Needed: a cover for the foot of a drone motor and the mount below it. It keeps spray and knocks off the wiring, yet lets cooling air in from the side to the inlets in the motor's underside. It goes on from below, after the motor.

Datum: where shaft (z up) and arm tube (x outward) cross.
- Motor base: 61.6 mm across, underside at z 23; a 69 mm foam filter lies on it from z 27.8 to 30.8, and the rotor turns above z 32
- Mount: y ±18, but ±25.3 at its flange under the motor (x ±15.8, z 19.5 to 23); clamp lugs from y −6.6 to 3.8, down to z −23
- Fixings: M2.5 screws at x 19.5 and −30.5, z 18, both sides, in 3.6 mm bushes with flanges 21.4 mm from the centre plane. Controller lugs reach y ±20.5 at the rear pair
- Lamp: 29 mm across, from x 25 to 39.6
- Cross screw, fitted before the cover: 5.5 mm head at x 0, z 0, standing out to y 20
- Keys must reach screws at x 0, z 0 and at x 3 and −16, z −19.8

Pesticide, hot air, drops. 2,000 a year.

A rigid shell could crack when dropped and would need a separate seal round the lamp. Silicone gives and grips, so the cover is one compression moulding, made between two side halves round a core.

A drum of 68 mm outside and 62.6 inside ends level with the motor base's underside. Ten teeth stand 4 mm above its rim and surround the base with 0.5 mm to spare. Air passes between them and down inside the drum to the inlets, while the filter stays 0.8 mm and the rotor 5 mm above their tips.

The nose is bored 28.4 mm for the 29 mm lamp, so it grips by 2% and keeps spray out. At the screws the wall is 0.1 mm thicker than the room under the bushes' flanges: the screws tighten on metal and the silicone is only nipped. The lugs come out through a slot in the keel. A 6 mm window takes the cross screw's head, over which the flank is drawn out by 1.9 mm as the cover goes on, and shallow grooves in the keel's underside clear the clamp screws' key.

The model, in CadQuery:

```python
"""Cover."""

import math
import cadquery as cq

MOUNT_D, MOUNT_SIDE, MOUNT_NOSE, DECK = 34, 18, 25, 23
SIDE_FOOT_Z = -3.5
FLANGE_X = 15.8
RAKE = 38
STEP_Z = 12
LUG_Y = (-6.6, 3.8)
LUG_NOSE_X = 17
LUG_ROOT_Z = -17
CLAMP_X, CLAMP_Z = (3, -16), -19.8
SIDE_SCREW_X, SIDE_SCREW_Y, SIDE_SCREW_Z = (19.5, -30.5), 22, 18
BUSH_D = 3.6
BUSH_FLANGE = (5, 0.6)
DRUM_R, DRUM_BORE_R, DRUM_Z, CHIN_R, CHIN_Z = 34, 31.3, 13, 26, 8
KEEL = [(10, -19), (13.8, -15), (17.2, -13), (18.7, -10.3), (22.8, 17), (22.8, DECK)]
TAIL_X, TAIL_Z = -53.6, 13
PANEL_FOOT = [(25.7, 22.1, 13), (28.4, 17.9, -12.6), (-27, 17.9, -12.6), (-46, 22.1, 13)]
PANEL_FACE = [(22, 23.4, 13), (23.9, 20.7, -9.3), (-11, 20.7, -9.3), (-27.5, 23.4, 13)]
NOSE_X, NOSE_R, NOSE_CHAMFER, NOSE_ROOT, NOSE_BLEND = 38.5, 15.4, (35.4, 17.5), (26, 18.8), 4
NOSE_BORE = 28.4  # 2% under the lamp, so that the nose grips it and keeps spray out
TEETH, TOOTH_WIDTH, TOOTH_H, TOOTH_R = 12, 9.6, 4, 33.4
NOTCH_WIDTH, NOTCH_LEAN, PIN_WINDOW, COVER_PLAY, COVER_SQUEEZE = 5.2, 10, 6, 0.1, 0.2
HEAD_ROOM, KEY_ROOM = (6, 3.4), 3.6  # for the clamp screws' heads and their key
SEAM_Z = 21
TRAY_H = 6
TRAY_LUG_Y = (MOUNT_SIDE + 0.1, 20.5)


def polar(radius, angle):
    return radius * math.cos(math.radians(angle)), radius * math.sin(math.radians(angle))


def both_sides(half):
    """A closed outline from the points of its right half."""
    return [*half, *((-a, b) for a, b in reversed(half))]


RAKE_SLOPE = math.tan(math.radians(RAKE))


def cover_room():
    """All that the cover leaves free for the mount, the motor's foot and the controller; it is open upward."""
    top, rear, side = DECK + TOOTH_H + 3, TAIL_X - 5, MOUNT_SIDE + COVER_PLAY
    room = (
        cq.Workplane("XZ")
        .polyline([(0, CHIN_Z + 3), (CHIN_R - 1, CHIN_Z + 3), (DRUM_BORE_R, DRUM_Z + 2), (DRUM_BORE_R, top), (0, top)])
        .close()
        .revolve(360, (0, 0), (0, 1))
    )
    # pads that the front bushes hold against the mount
    pads = (
        cq.Workplane("XY")
        .pushPoints([(FLANGE_X + 0.2 + 10, s * (side + 10)) for s in (1, -1)])
        .rect(20, 20)
        .extrude(top)
        .edges("|Z")
        .fillet(1.5)
    )
    room = room.cut(pads)
    section = cq.Workplane("YZ", origin=(rear, 0, 0))
    length = MOUNT_NOSE + COVER_PLAY - rear
    mount = (
        section.circle(MOUNT_D / 2 + COVER_PLAY)
        .extrude(length)
        .union(
            section.polyline(both_sides([(side - 3, SIDE_FOOT_Z - 4.1), (side, SIDE_FOOT_Z - 0.1), (side, top)]))
            .close()
            .extrude(length)
        )
        .union(
            section.polyline([
                (LUG_Y[0] - COVER_PLAY, 0),
                (LUG_Y[0] - COVER_PLAY, LUG_ROOT_Z - 0.2),
                (LUG_Y[1] + COVER_PLAY, LUG_ROOT_Z - 0.2),
                (LUG_Y[1] + COVER_PLAY, 0),
            ])
            .close()
            .extrude(length)
        )
    )
    room = room.union(mount)
    # between the wings lie the controller's nose and its screw heads
    wing, sill = TRAY_LUG_Y[1] + COVER_PLAY, SEAM_Z - TRAY_H - COVER_PLAY
    room = room.union(
        section.polyline(both_sides([(side, STEP_Z - 1), (side + 1, STEP_Z), (side + 1, sill), (wing, sill), (wing, top)]))
        .close()
        .extrude(-rear - 21)
    )
    # slot for the clamp lugs, with notches for the screw heads
    for x in CLAMP_X:
        room = room.union(
            cq.Workplane("XY", origin=(x, LUG_Y[1], CLAMP_Z)).box(*HEAD_ROOM, 12, centered=(True, False, True))
        )
    return room.union(
        cq.Workplane("XY", origin=(rear, sum(LUG_Y) / 2, LUG_ROOT_Z - 5)).box(
            LUG_NOSE_X + 1.5 - rear, LUG_Y[1] - LUG_Y[0] + 2 * COVER_PLAY, 5, centered=(False, True, False)
        )
    )


keel_z = KEEL[0][1]

# keel: round in front, raked behind
cover = (
    cq.Workplane("YZ", origin=(TAIL_X, 0, 0))
    .polyline(both_sides(KEEL))
    .close()
    .extrude(DRUM_R - TAIL_X)
)
front = (
    cq.Sketch()
    .push([(DRUM_R, 0)])
    .rect(2 * DRUM_R, 2 * DRUM_R)
    .reset()
    .circle(DRUM_R, mode="s")
    .clean()
)
cover = cover.cut(cq.Workplane("XY", origin=(0, 0, keel_z)).placeSketch(front).extrude(DECK - keel_z))
cover = cover.cut(
    cq.Workplane("XZ")
    .polyline([(TAIL_X, TAIL_Z), (TAIL_X + RAKE_SLOPE * (TAIL_Z - keel_z), keel_z), (TAIL_X, keel_z)])
    .close()
    .extrude(DRUM_R, both=True)
)

# a raised panel on each flank
for side in (1, -1):
    rims = [
        cq.Wire.makePolygon([cq.Vector(x, side * y, z) for x, y, z in rim], close=True)
        for rim in (PANEL_FOOT, PANEL_FACE)
    ]
    cover = cover.union(cq.Solid.makeLoft(rims, True))

# drum under the motor, and the nose round the lamp
drum = (
    cq.Workplane("XZ")
    .polyline([(0, CHIN_Z), (CHIN_R, CHIN_Z), (DRUM_R, DRUM_Z), (DRUM_R, DECK), (0, DECK)])
    .close()
    .revolve(360, (0, 0), (0, 1))
)
nose = (
    cq.Workplane("XY")
    .moveTo(*NOSE_ROOT)
    .lineTo(NOSE_ROOT[0], 0)
    .lineTo(NOSE_X, 0)
    .lineTo(NOSE_X, NOSE_R)
    .spline([NOSE_CHAMFER, NOSE_ROOT], tangents=[(-1, 1.1), (-1, 0.1)], includeCurrent=True)
    .close()
    .revolve(360, (0, 0), (1, 0))
)
cover = cover.union(drum).union(nose)
cover = (
    cover.faces("%REVOLUTION")
    .edges()
    .filter(lambda e: e.Center().x < NOSE_X - 1)
    .sort(lambda e: e.Length())[-1]
    .fillet(NOSE_BLEND)
)

# teeth that guard the air inlet
tooth = (
    cq.Workplane("YZ", origin=(DRUM_BORE_R - 2, 0, 0))
    .polyline(both_sides([(TOOTH_WIDTH / 2 + 0.3, DECK - 2), (TOOTH_WIDTH / 2 - 0.1, DECK + TOOTH_H)]))
    .close()
    .extrude(5)
    .edges("|X")
    .fillet(0.9)
    .intersect(cq.Workplane("XY").circle(TOOTH_R).extrude(40, both=True))
    .cut(cq.Workplane("XY").circle(DRUM_BORE_R).extrude(40, both=True))
)
for i in range(TEETH - 2):
    cover = cover.union(tooth.rotate((0, 0, 0), (0, 0, 1), -135 + 360 / TEETH * i))

cover = cover.cut(cover_room())

# seats and holes of the four bushes, windows over the cross screw, ways for the clamp's key and the tips of its screws, and the lamp's bore
notch_x = polar(SIDE_SCREW_X[1], 90 - NOTCH_LEAN)[0] - 4
for side in (1, -1):
    seat = cq.Workplane("XZ").workplane(offset=side * (SIDE_SCREW_Y - BUSH_FLANGE[1] + COVER_SQUEEZE))
    cover = cover.cut(
        seat.pushPoints([(SIDE_SCREW_X[0], SIDE_SCREW_Z + 7)])
        .slot2D(15 + NOTCH_WIDTH, NOTCH_WIDTH, 90)
        .extrude(side * 10)
    )
    cover = cover.cut(
        seat.pushPoints([(notch_x, SIDE_SCREW_Z)])
        .slot2D(2 * 4 + NOTCH_WIDTH + 0.4, NOTCH_WIDTH + 0.4)
        .extrude(side * 10)
    )
cover = cover.cut(cq.Workplane("XZ").circle(PIN_WINDOW / 2).extrude(DRUM_R, both=True))
cover = cover.cut(
    cq.Workplane("XZ")
    .pushPoints([(x, SIDE_SCREW_Z) for x in SIDE_SCREW_X])
    .circle(BUSH_D / 2)
    .extrude(DRUM_R, both=True)
)
cover = cover.cut(
    cq.Workplane("XZ")
    .pushPoints([(x, CLAMP_Z) for x in CLAMP_X])
    .circle(KEY_ROOM / 2)
    .extrude(DRUM_R, both=True)
)
cover = cover.cut(
    cq.Workplane("YZ", origin=(NOSE_X, 0, 0)).circle(NOSE_BORE / 2).extrude(-(NOSE_X - MOUNT_NOSE + 1))
)

result = cover
```
